This piece joins a tiller's gearbox to the tube round its cross shaft. Measure from the piece's own joint face, with + away from the box; a paper gasket, 0.44 mm thick once squeezed, lies between that face and the box. The box has a 129 mm bore and six M10 tapped holes on a 150 mm circle, in a face 172 mm across.

Inside sits a 30208 taper bearing, whose 80 mm cup is 16 mm wide and has its back at +2.3. It takes 14 kN across the shaft and 4 kN of thrust toward +. Behind it goes a 50 × 72 × 8 seal, with 3 mm left free for the bearing's cage. The shaft is 50 mm thick. The tube is 60.3 mm outside, with a 4 mm wall, and is joined for good; it passes on up to 675 N m of twist. Stay within 90 mm of the axis. The gearbox holds an oil bath. 400 a year.

Bearing, seal and tube must share one axis, so I make the neck in one piece, turned from a slice of S355 bar, which welds well to the tube.

A 128.9 mm spigot, 14 mm long, centres it in the box and surrounds the bearing cup. The cup's 79.96 mm seat ends in a shoulder at +2.3 that takes the thrust. The 72 mm seal bore follows, to +13.3, with a sloped lead-in for the seal, and then a 53 mm passage for the shaft.

The flange is 172 mm across and 8 mm thick, with six 11 mm holes. Behind it the body steps down from 92 to 78 and 70 mm, which leaves room for a socket on the screws. The last 8 mm are a 61.1 mm socket for the tube.

Welding would pull the seats out of line, so face, spigot and bearing and seal bores are finished after it.

The model, in OpenSCAD:

```openscad
// Tube neck.

$fn = 96;

CLEAR = [[8, 9], [10, 11], [12, 13.5], [16, 17.5]]; // clearance holes
CROWN_BACK = 60;
CROSS_D = 50;
B30208 = [40, 80, 19.75, 18, 16];
CUP_FIT = 0.04;
CROSS_SEAL = [CROSS_D, 72, 8];
LEAD = 1; // lead-ins for bearings and seals
LEAD_L = 2;
BOX_FACE = 78;
BOX_FLANGE_D = 172;
BOX_BOLT_R = 75;
BOX_MOUTH = 129;
SHIM = 1; // packs that set the bevel gears' mesh and the shafts' end play
TUBE_D = 60.3;
SOCKET = 8;
PIPE_PLAY = 0.8;
FLANGE_T = 8;
NECK_L = 44;
PAPER_SET = 0.44;
eps = 0.01;

// The side of a turned piece as [r, z], from [diameter, up to z] for each length.
function steps(z, lengths) = [
    for (i = [0 : len(lengths) - 1])
        each [
            [lengths[i][0] / 2, i == 0 ? z : lengths[i - 1][1]],
            [lengths[i][0] / 2, lengths[i][1]]
        ]
];

function reverse(points) = [for (i = [len(points) - 1 : -1 : 0]) points[i]];

CROSS_SEAT = B30208[1] - CUP_FIT;
NECK_FACE = BOX_FACE + PAPER_SET;
INNER_CUP = CROWN_BACK + SHIM + B30208[2] - NECK_FACE;
CROSS_SEAL_Z = INNER_CUP + 3 + CROSS_SEAL[2]; // 3 is room for the bearing's cage

outside = steps(-14, [
    [BOX_MOUTH - 0.1, 0],
    [BOX_FLANGE_D, FLANGE_T],
    [92, 18],
    [78, 30],
    [70, NECK_L]
]);
inside = concat(
    [
        [(CROSS_SEAT + LEAD) / 2, -14],
        [CROSS_SEAT / 2, -14 + LEAD_L],
        [CROSS_SEAT / 2, INNER_CUP],
        [(CROSS_SEAL[1] + LEAD) / 2, INNER_CUP],
        [CROSS_SEAL[1] / 2, INNER_CUP + LEAD_L],
        [CROSS_SEAL[1] / 2, CROSS_SEAL_Z]
    ],
    steps(CROSS_SEAL_Z, [
        [CROSS_D + 3, NECK_L - SOCKET],
        [TUBE_D + PIPE_PLAY, NECK_L]
    ])
);
hole = lookup(10, CLEAR);

difference() {
    rotate_extrude($fn = 192)
        polygon(concat(outside, reverse(inside)));

    for (a = [30 : 60 : 330])
        rotate(a)
            translate([BOX_BOLT_R, 0, -eps])
                cylinder(d = hole, h = FLANGE_T + 2 * eps);
}
```
